- Seals the cover of a motor's terminal box against splashed coolant and oil, to IP54.
- Box mouth: 93 mm square outside, corners of 7 mm radius, walls 3 mm thick.
- Cover rim: the same outline, 4.5 mm wide.
- Four M4 screws on a 79 mm square, through round bosses in the corners.
- When the screws are tightened to 1 N m, the two faces stand 1.2 mm apart. Only the gasket keeps them apart: there is no metal stop.
- The cover comes off whenever the supply voltage is changed, so the gasket has to survive being handled and used again.
- Quantity: 6,000 a year.

The faces are flat and lie in one plane, so a flat gasket cut from sheet does the job. NBR withstands oil and emulsion. At 1.5 mm it is squeezed by a fifth when the faces stand 1.2 mm apart.

The outline is 92.5 mm square, 0.25 mm inside the box's edge all round, so it doesn't show or catch. The window is 84 mm square, which leaves a band 4.25 mm wide. The band covers the cover's rim and overhangs the box's 3 mm wall inward, so a gasket laid slightly off still seals.

In the corners the band widens round the bosses and takes the screws in 4.5 mm holes. These hold the gasket in place while the cover goes on. The narrowest web beside a hole is 3.75 mm, enough to cut cleanly on a steel-rule die and not tear when it is lifted off.

The model, in OpenSCAD:

```openscad
// Cover gasket.

$fn = 96;

M4_CLEAR = 4.5;
GASKET_T = 1.5;
BOX_SIDE = 93;
BOX_CORNER = 7;
COVER_PITCH = 79;

module corners(pitch) {
    for (x = [-1, 1], y = [-1, 1])
        translate([x * pitch / 2, y * pitch / 2])
            children();
}

module rounded_square(side, r) {
    offset(r = r)
        square(side - 2 * r, center = true);
}

module window() {
    difference() {
        square(BOX_SIDE - 9, center = true);
        corners(COVER_PITCH)
            circle(r = BOX_CORNER - 1);
    }
}

module gasket() {
    linear_extrude(height = GASKET_T)
        difference() {
            rounded_square(BOX_SIDE - 0.5, BOX_CORNER);
            window();
            corners(COVER_PITCH)
                circle(d = M4_CLEAR);
        }
}

gasket();
```
